A laboratory instrument is set by gloved, often wet fingers. This part is the outer skin of its keypad and passes each press to a snap dome below.

- Key board underneath: 190 x 38 mm, corner radius 3. Datum: its centre.
- Sixteen domes: x 4 to 84 in steps of 16, at y 7.8 and -7.8; and x -82, -64, -48 and -30 at y -7.8. The outer two of those four carry longer legends.
- Each dome's tip stands 0.75 mm above the board, travels 0.35 mm and yields at 2.5 N.
- A 0.1 mm adhesive spacer, cut to suit this part, lies between it and the board.
- Display view: 64 x 13 mm at (-56, 8), with its own lens.
- No gaps between keys for liquid to enter.
- Keys must be found by touch.
- Yearly need: 400.

One unbroken film keeps liquid out between the keys, and raised keys can be felt through a glove. Polycarbonate takes a formed shape and still flexes. I use 0.254 mm film.

The dome's tip sets the key's height. The spacer lifts the film 0.1 mm and I raise each key 0.7 mm, so its inside is 0.8 mm above the board. That leaves 0.05 mm over the 0.75 mm tip: the dome isn't preloaded, and the finger feels almost no slack.

Normal keys are 13.5 mm square, which leaves 2.5 mm between neighbours at 16 mm pitch. The two with longer legends are 17 mm wide. The flanks slope at 55° from upright, so the film is drawn gently and keeps an even thickness.

The keys are pressure-formed over one small tool. Then the outline and the display window, with 1.5 mm corners, are routed.

CAD program (CadQuery, mm):

```python
"""Overlay."""

from math import radians, tan
import cadquery as cq

PAD_W = 190
PAD_D = 38
PAD_R = 3
FILM = 0.254
KEY_RISE = 0.7
KEY_FLANK = 55
KEY, WIDE_KEY, KEY_R, KEY_PITCH, KEY_ROW = 13.5, 17, 3, 16, 7.8
NUMBER_KEYS = [(4 + KEY_PITCH * k, y, KEY) for y in (KEY_ROW, -KEY_ROW) for k in range(6)]
MENU_KEYS = [(-82, -KEY_ROW, WIDE_KEY), (-64, -KEY_ROW, KEY), (-48, -KEY_ROW, KEY), (-30, -KEY_ROW, WIDE_KEY)]
KEYS = MENU_KEYS + NUMBER_KEYS
WINDOW_X, WINDOW_Y, WINDOW_W, WINDOW_D, WINDOW_R = -56, 8, 64, 13, 1.5


def key_pillows(z, grow):
    """The sixteen raised keys, standing on z with sloped flanks."""
    pillows = cq.Workplane("XY")
    for width in (KEY, WIDE_KEY):
        outline = cq.Sketch().rect(width + 2 * grow, KEY + 2 * grow).vertices().fillet(KEY_R + grow)
        pillow = cq.Workplane("XY").placeSketch(outline).extrude(KEY_RISE, taper=KEY_FLANK).solids().val()
        for x, y, w in KEYS:
            if w == width:
                pillows = pillows.add(pillow.translate(cq.Vector(x, y, z)))
    return pillows


KEY_INSIDE = -FILM * tan(radians(90 - KEY_FLANK) / 2)

window = (
    cq.Workplane("XY")
    .center(WINDOW_X, WINDOW_Y)
    .rect(WINDOW_W, WINDOW_D)
    .extrude(FILM)
    .edges("|Z")
    .fillet(WINDOW_R)
)

film = (
    cq.Workplane("XY")
    .rect(PAD_W, PAD_D)
    .extrude(FILM)
    .edges("|Z")
    .fillet(PAD_R)
    .cut(window)
)

result = film.union(key_pillows(FILM, 0)).cut(key_pillows(0, KEY_INSIDE))
```
